- Job: bring up to 100 A through the plastic lid of a sealed capacitor bank, without letting water through.
- Datum: the upper contact face, z = 0.
- Above: a cable's ring lug, hole 6.4 mm, under an M6 bolt that enters 6.8 mm.
- Below, at z = -32: an inner lug with a 14 mm wide palm, under an M6 bolt that enters 8.5 mm.
- Lid: its plastic surrounds the part from z = -3 to z = -24.5, within a 27 mm circle, and is formed round it.
- Loads: 6 Nm of tightening at either end, and 200 N upwards from a tugged cable.
- Damp air, -40 to +65 °C.
- Quantity: 6,000 a year.

Free-cutting brass suits a small threaded conductor: it turns and taps cleanly from bar, and tin protects the contact faces from damp.

The two M6 holes are blind. Each is drilled 13.5 mm and tapped 12 mm, enough for the deeper bolt's 8.5 mm, and 5 mm of solid metal stays between them. Water has no way through the metal.

A round insert could spin under 6 Nm, so a hexagon 17 mm across flats and 14 mm long is milled on it. Its corners are rounded to 1 mm to spare the plastic. Above it a 16 mm neck, 3 mm long, lets the plastic close over the hexagon's shoulder. That ring is about 49 mm², so 200 N presses with 4 MPa.

The 20 mm head gives the cable's lug a broad seat, and the 14 mm shank matches the inner lug's palm. The smallest section, round a thread, is about 126 mm², or 0.8 A/mm² at 100 A.

The part in OpenSCAD (millimetres):

```openscad
// Terminal.

$fn = 96;

TERMINAL_D = 20;
TERMINAL_R = 0.6;
TERMINAL_L = 32;
HEAD_L = 5.5;
NECK_D = 16;
NECK_L = 3;
SHANK_D = 14;
SHANK_R = 0.4;
HEX_AF = 17;
HEX_L = 14;
HEX_R = 1;
HEX_END = HEAD_L + NECK_L + HEX_L;
M6 = 6;
M6_CORE = 5;
BREAK = 0.3;
THREAD_DEPTH = 12;  // 10 of full thread and the tap's lead
DRILL_DEPTH = 13.5;
tapped = true;
eps = 0.01;

function arc(x, y, r, from, to, steps = 12) =
    [for (i = [0 : steps])
        let (a = from + (to - from) * i / steps)
        [x + r * cos(a), y + r * sin(a)]];

// Head, neck and shank
module turned() {
    rotate_extrude()
        polygon(concat(
            [[0, 0]],
            arc(TERMINAL_D / 2 - TERMINAL_R, -TERMINAL_R, TERMINAL_R, 90, 0),
            [
                [TERMINAL_D / 2, -HEAD_L],
                [NECK_D / 2, -HEAD_L],  // the neck takes the pull
                [NECK_D / 2, -HEX_END + HEX_L / 2],
                [SHANK_D / 2 + SHANK_R, -HEX_END + HEX_L / 2]
            ],
            arc(SHANK_D / 2 + SHANK_R, -HEX_END - SHANK_R, SHANK_R, 90, 180),
            [
                [SHANK_D / 2, -TERMINAL_L + BREAK],
                [SHANK_D / 2 - BREAK, -TERMINAL_L],
                [0, -TERMINAL_L]
            ]
        ));
}

// The hexagon takes the torque
module key() {
    translate([0, 0, -HEX_END])
        linear_extrude(HEX_L)
            offset(r = HEX_R)
                circle(r = (HEX_AF / 2 - HEX_R) / cos(30), $fn = 6);
}

// Countersunk thread and its core drill, down from z = 0
module tapped_hole() {
    translate([0, 0, -THREAD_DEPTH])
        cylinder(d = M6, h = THREAD_DEPTH + eps);
    translate([0, 0, -DRILL_DEPTH])
        cylinder(d = M6_CORE, h = DRILL_DEPTH + eps);
    translate([0, 0, -BREAK])
        cylinder(r1 = M6 / 2, r2 = M6 / 2 + BREAK + eps, h = BREAK + eps);
}

difference() {
    union() {
        turned();
        key();
    }
    if (tapped) {  // blind from both ends
        tapped_hole();
        translate([0, 0, -TERMINAL_L])
            mirror([0, 0, 1])
                tapped_hole();
    }
}
```
